- The fixed-end pivot of a spring toggle in a snap switch. It takes the spring's push and swivels as the toggle swings.
- It sits between two steel plates, each 2 mm thick, with 24 mm between them. Each has a 12.2 mm bore on the pivot's axis, which is the datum.
- A 9.8 mm rod enters at right angles to the axis, midway between the plates. It slides 12.7 mm and must not bind. Its tip stands 5.3 mm past the axis when the rod is drawn back furthest, and 18 mm past it when pushed in furthest.
- The spring ends on a loose washer round the rod, 20 mm outside, 10.5 inside. The washer's face toward the pivot lies 10 mm from the axis.
- Behind the pivot a wall stands 15.4 mm from the axis. The rod runs aslant to it, and its tip clears it by 0.9 mm at the nearest.
- Greatest push 525 N, along the rod. The pivot turns about 30 degrees each way the switch is thrown.
- Indoors, dry, greased at assembly.
- Quantity: 1,000 a year.

The pivot must turn in two plates and let a rod slide through its middle, so it is a short shaft with a thicker body and a cross hole.

- **Body:** 20 mm in diameter, which puts the washer 10 mm from the axis as asked. It is 23.4 mm long, so it has 0.3 mm of play to each plate, and its shoulders keep it central.
- **Cross hole:** 10 mm for the 9.8 mm rod. The hole is about 20 mm long, twice its width. With the rod drawn back furthest, its tip ends inside the hole and 10 + 5.3 = 15.3 mm of it is guided. That is still one and a half times its width, so the rod is guided straight. On each side 6.7 mm of metal remains along the axis.
- **Journals:** 12 mm in diameter. They pass right through the plates and stand 0.5 mm proud, so the full 2 mm of each plate bears. The pressure is 525 / (2 x 12 x 2) = 11 MPa, low for greased steel that turns only 30 degrees.
- **Making:** with so little load, free-cutting steel serves. It is turned from bar with a journal at each end, cross drilled in a jig and zinc plated. The ends have 0.5 mm chamfers to enter the bores.

The model, in FreeCAD:

```python
"""Trunnion."""

import FreeCAD as App
import Part
from FreeCAD import Vector

PLATE = 2
PLAY = 0.3
RUN = 0.2
AXLE_D = 12
FRAME_GAP = 24
ROD_D = 9.8
TRUNNION_D = 20

# x along Y, y along Z, normal along X
YZ = App.Placement(Vector(0, 0, 0), App.Rotation(Vector(1, 1, 1), 120))


def cylinder(d, length):
    """A cylinder along Z, centred on the origin."""
    return Part.makeCylinder(d / 2, length, Vector(0, 0, -length / 2))


def holes(piece, plane, d, points, reach=4):
    """Pierces the piece being built, within reach of the plane."""
    for x, y in points:
        hole = Part.makeCylinder(d / 2, 2 * reach, Vector(x, y, -reach))
        piece = piece.cut(hole.transformed(plane.toMatrix()))
    return piece


part = cylinder(AXLE_D, FRAME_GAP + 2 * PLATE + 1)
part = part.makeChamfer(0.5, [e for e in part.Edges if isinstance(e.Curve, Part.Circle)])
part = part.fuse(cylinder(TRUNNION_D, FRAME_GAP - 2 * PLAY)).removeSplitter()
part = holes(part, YZ, ROD_D + RUN, [(0, 0)], TRUNNION_D)

result = part
Part.show(result)
```
